- Six of these hold a robot's air tower above its base; 6,000 are needed a year.
- They stand on a 360 mm circle, 60° apart, between two level aluminium plates, each 4 mm thick. The lower plate's top is 209 mm above the floor, the upper plate's underside 338 mm.
- An M6 × 16 screw comes through a 6.6 mm hole in each plate, on the pillar's axis.
- Load: about 15 kg of tower, and a 50 N sideways push 1,130 mm above the floor. That makes 46 N·m at the lower plate, or about 85 N of push or pull in the worst pillar.
- The fitter has to tighten the second screw while the first is already tight.
- Dry indoor air.

The plates fix the length at 338 - 209 = 129 mm. All six must match, or the tower leans, so both ends are faced on the lathe.

The load is small: 85 N on a 14 mm bar is below 1 MPa. The diameter is there for the M6 thread, round which it leaves 4 mm of wall, and for a broad seat on the plates. I use 14 mm 6061-T6 bar as drawn, so only the ends are turned: faced, chamfered 0.5 mm, drilled 20 mm and tapped 16 mm deep. A 16 mm screw through a 4 mm plate enters 12 mm, two diameters, and does not bottom.

A 4 mm cross hole, 30 mm from the top, takes a pin that stops the pillar from turning with the screw. There it misses the drilled end, which stops at 21.5 mm.

The part in build123d (millimetres):

```python
"""Upper pillar, standing upright. Its foot is at z = 0, which is 209 mm above the floor."""

import math
from build123d import *

CUT = Mode.SUBTRACT


def slope(angle):
    return math.tan(math.radians(angle))


WALL = 3
CHAMFER = 0.5
BAND_TOP = 991
CAP_Z = 1076
DECK_Z = 205
DECK_T = 4
FLOOR_Z = 338
DECK_TOP = DECK_Z + DECK_T
CASTOR_H = 78
BRIDGE_T = 5
BRIDGE_TOP = CASTOR_H + BRIDGE_T
PILLAR_D, PILLAR_THREAD, PILLAR_DRILL, TOMMY_D, TOMMY_FROM_TOP = 14, 16, 20, 4, 30
TOWER_T = DECK_T
TOP_Z = 896
TOP_TOP = TOP_Z + TOWER_T
CAP_PLATE_Z = CAP_Z + 6.5


def upright(y):
    """The plane of x and z at that y; it faces -y."""
    return Plane.XZ.offset(-y)


def outline(points, plane=Plane.XY):
    """A closed sketch through points; a third number rounds that corner."""
    corners = []
    for k, point in enumerate(points):
        p = Vector(*point[:2])
        if len(point) < 3 or point[2] <= 0:
            corners.append([p])
            continue
        a, b = ((Vector(*q[:2]) - p).normalized() for q in (points[k - 1], points[(k + 1) % len(points)]))
        half = math.acos(a.dot(b)) / 2
        reach = point[2] / math.tan(half)
        corners.append([p + a * reach, p + (a + b).normalized() * (point[2] / math.sin(half) - point[2]), p + b * reach])
    edges = []
    for corner, following in zip(corners, corners[1:] + corners[:1]):
        if len(corner) == 3:
            edges.append(Edge.make_three_point_arc(*corner))
        edges.append(Edge.make_line(corner[-1], following[0]))
    return plane * Face(Wire(edges))


def spin(points, mode=Mode.ADD):
    """Revolves a section of (radius, height) about z."""
    revolve(outline(points, Plane.XZ), Axis.Z, mode=mode)


def pins(places, d, plane, length, taper=0, mode=Mode.ADD):
    """Round bosses from a plane; they narrow by the taper on their way."""
    with BuildSketch(plane, mode=Mode.PRIVATE) as circles:
        with Locations(*places):
            Circle(d / 2)
    if not taper:
        extrude(circles.sketch, length, dir=plane.z_dir, mode=mode)
        return
    way = plane.z_dir * math.copysign(1, length)
    add([Solid.make_cone(d / 2, d / 2 - abs(length) * slope(taper), abs(length), Plane(f.center(), z_dir=way)) for f in circles.sketch.faces()], mode=mode)


def holes(places, d, plane, depth, taper=0):
    pins(places, d, plane, depth, taper, CUT)


def tapped_rod(outside):
    """A turned rod with an M6 hole in each end, and a cross hole to hold it against the screws; outside runs from z = 0 to its length."""
    length, tip = outside[-1][1], PILLAR_DRILL + 1.5
    hole = [(0, tip), (2.5, PILLAR_DRILL), (2.5, PILLAR_THREAD), (3, PILLAR_THREAD), (3, 0)]
    with BuildPart() as part:
        spin([*hole, *outside, *[(r, length - z) for r, z in hole[::-1]]])
        holes([(0, length - TOMMY_FROM_TOP)], TOMMY_D, upright(PILLAR_D), 2 * PILLAR_D)
    return part.part


PILLAR_LENGTHS = {"lower": DECK_Z - BRIDGE_TOP, "upper": FLOOR_Z - DECK_TOP, "band": BAND_TOP - WALL - TOP_TOP, "crown": CAP_PLATE_Z - TOP_TOP}
length = PILLAR_LENGTHS["upper"]

r = PILLAR_D / 2

result = tapped_rod([(r - CHAMFER, 0), (r, CHAMFER), (r, length - CHAMFER), (r - CHAMFER, length)])
```
